A clamped filter bed sits in a steel tube, and something must hold down the disc on top of it. Depths are from the tube's upper end.

- The tube is mild steel with a 139 mm bore.
- The disc is 138.6 mm across and 2 mm thick. Its upper face lies at 55 mm, and the bed pushes it up with 300 N.
- Directly under the disc lies felt, which must not be scorched when this part is fixed.
- Carbon dust must not escape through the narrow slit round the disc.
- Gas rises through the disc's holes, which all lie within a 122 mm circle.
- Nothing may stand above the tube's end.
- One is needed for each of 3,000 vessels a year, and no special tooling is wanted.

Tacking the disc itself to the tube would put the heat 2 mm from the felt. A ring 55 mm high moves the tacks up to the tube's end, 57 mm from the felt, where a torch also reaches easily.

The ring is a strip of 2 mm S235, laser-cut and rolled, which needs no tooling. It is left open by 3 mm. A closed ring would need clearance to go in and would leave a slit of its own; the split one is closed a little, slid down and spread tight against the wall. Its lower edge then covers the slit round the disc, all but 3 mm at the split, where the felt alone must stop dust.

Its 135 mm inside diameter stands well clear of the holes. Strength decides nothing: 300 N on a section of (π × 137 − 3) × 2 = 855 mm² is 0.35 MPa. Mild steel is chosen because it welds to the tube.

CAD program (CadQuery, mm):

```python
"""Spacer ring. Split, so that it is spread tight against the shell's wall.

Z runs up from the ring's lower edge, which rests on the disc, 55 mm below the tube's upper end.
"""

import cadquery as cq

CAP_D = 152
WALL = 3
LAP_PLAY = 1
SHELL_D = CAP_D - 2 * WALL - LAP_PLAY  # no stock tube: rolled, seam welded flush at the back, and sized
SHELL_BORE = SHELL_D - 2 * WALL
RING_H, RING_T, RING_GAP = 55, 2, 3  # covers the slit round the upper plate, and keeps the felt away from the welds


def ring(outside, bore, length):
    return cq.Workplane("XY").circle(outside / 2).circle(bore / 2).extrude(length)


gap = cq.Workplane("XY").box(RING_GAP, SHELL_BORE, RING_H, centered=(True, False, False))
spacer = ring(SHELL_BORE, SHELL_BORE - 2 * RING_T, RING_H).cut(gap)

result = spacer
```
